- Hinged cover of a pocket compass. It holds a mirror, presses the needle's lift pin and carries a sight and a table on its back.
- Datum: the case's axis and rim plane.
- Case: 82 mm round with four flats 75 mm apart. Its rim is 79 mm across and stands 2.5 mm above a shoulder.
- Hinge leaf on one flat: two M2 screws, 2.8 mm up, 16.2 mm apart.
- Opposite, a folded sight arm up to 24 mm wide leaves the case, 0.1 to 2.6 mm above the rim.
- Mirror: 68.6 × 1.2 mm, with a 10 mm window 27 mm from the axis, toward the hinge.
- Lift pin: pushes with 2.5 N at radius 37.5 mm.
- On the back: four M2 screws on 43 × 59 mm; two more 35.2 mm from the axis opposite the hinge, 16.2 mm apart.
- 30 N at the edge when fully open.
- Non-magnetic; 1,500 a year, no dies.

Without dies, a sand casting in CC754S brass, turned and milled, gives the shape and holds threads. The lid is 7 mm thick and has the same flats as the case, so the closed sides lie flush on a surface.

A recess 69 mm wide and 5 deep takes the mirror, whose face ends 3.8 mm above the rim plane. That is 1.2 mm clear of the folded arm. The back is 2 mm thick there, and the ring round it keeps the full height for the table's screws and gives the lift pin a flat face.

Opposite the hinge a notch 26.5 mm wide and 3 high lets the arm out. The two sight screws are tapped through the 4 mm above it.

A skirt 2.3 mm deep, with a 79.6 mm bore, drops round the rim with 0.3 mm to spare and ends 0.2 mm above the shoulder, so the lid rests on the rim and not on the shoulder. At the flats the skirt would thin out to a feather edge, so its ends are cut off at a slant.

The part in FreeCAD (millimetres):

```python
"""Lid."""

from math import radians, tan

import FreeCAD as App
import Part
from FreeCAD import Vector

CASE_D = 82
FLAT = 37.5
EDGE_BREAK = 0.5
SHOULDER_Z = 23
RIM_Z = 25.5
HINGE_Z = SHOULDER_Z
SCREW_Y = 8.1
LEAF_SCREW_UP = 5.3
LID_H, SKIRT_H, SKIRT_BORE, SKIRT_FLARE = 7, 2.3, 79.6, 30
RECESS_D, RECESS_H, NOTCH_W, NOTCH_H = 69, 5, 26.5, 3
PORT_X = -27
PORT_D = 10
TABLE_SCREWS = (43, 59)
SIGHT_X = 40
SIGHT_SCREW_BACK = 4.8
PITCH = {2: 0.4, 2.5: 0.45}
TAP_DEPTH = 4.1
PILOT_DEPTH = 4.8


def tapped(body, d, spacing):
    """Four blind tapped holes with their pilots, down from the top."""
    down = Vector(0, 0, -1)
    for x in (-spacing[0] / 2, spacing[0] / 2):
        for y in (-spacing[1] / 2, spacing[1] / 2):
            top = Vector(x, y, LID_H)
            body = body.cut(Part.makeCylinder(d / 2, TAP_DEPTH, top, down))
            body = body.cut(Part.makeCylinder((d - PITCH[d]) / 2, PILOT_DEPTH, top, down))
    return body


lid = Part.makeCylinder(CASE_D / 2, SKIRT_H + LID_H, Vector(0, 0, -SKIRT_H))
lid = lid.makeChamfer(EDGE_BREAK, [e for e in lid.Edges if e.BoundBox.ZMin > 0])
lid = lid.common(
    Part.makeBox(2 * FLAT, 2 * FLAT, 4 * LID_H, Vector(-FLAT, -FLAT, -2 * LID_H))
)
lid = lid.cut(Part.makeCylinder(SKIRT_BORE / 2, SKIRT_H, Vector(0, 0, -SKIRT_H)))
lid = lid.cut(Part.makeCylinder(RECESS_D / 2, RECESS_H))

half_top = NOTCH_W / 2
half_bottom = half_top + SKIRT_H * tan(radians(SKIRT_FLARE))
profile = Part.makePolygon([
    Vector(-half_bottom, -FLAT, -SKIRT_H),
    Vector(half_bottom, -FLAT, -SKIRT_H),
    Vector(half_top, -FLAT, 0),
    Vector(-half_top, -FLAT, 0),
    Vector(-half_bottom, -FLAT, -SKIRT_H),
])
opening = Part.Face(profile).extrude(Vector(0, 2 * FLAT, 0))
for angle in (0, 90):  # the skirt is open at each flat
    lid = lid.cut(opening.rotated(Vector(0, 0, 0), Vector(0, 0, 1), angle))

lid = lid.cut(Part.makeBox(FLAT, NOTCH_W, NOTCH_H, Vector(0, -NOTCH_W / 2, 0)))
lid = lid.cut(Part.makeCylinder(PORT_D / 2, SKIRT_H + LID_H, Vector(PORT_X, 0, -SKIRT_H)))
for y in (SCREW_Y, -SCREW_Y):
    start = Vector(-FLAT, y, HINGE_Z - RIM_Z + LEAF_SCREW_UP)
    lid = lid.cut(Part.makeCylinder(1, TAP_DEPTH, start, Vector(1, 0, 0)))
lid = tapped(lid, 2, TABLE_SCREWS)
for y in (SCREW_Y, -SCREW_Y):
    start = Vector(SIGHT_X - SIGHT_SCREW_BACK, y, NOTCH_H)
    lid = lid.cut(Part.makeCylinder(1, LID_H - NOTCH_H, start))

result = lid.removeSplitter()
Part.show(result)
```
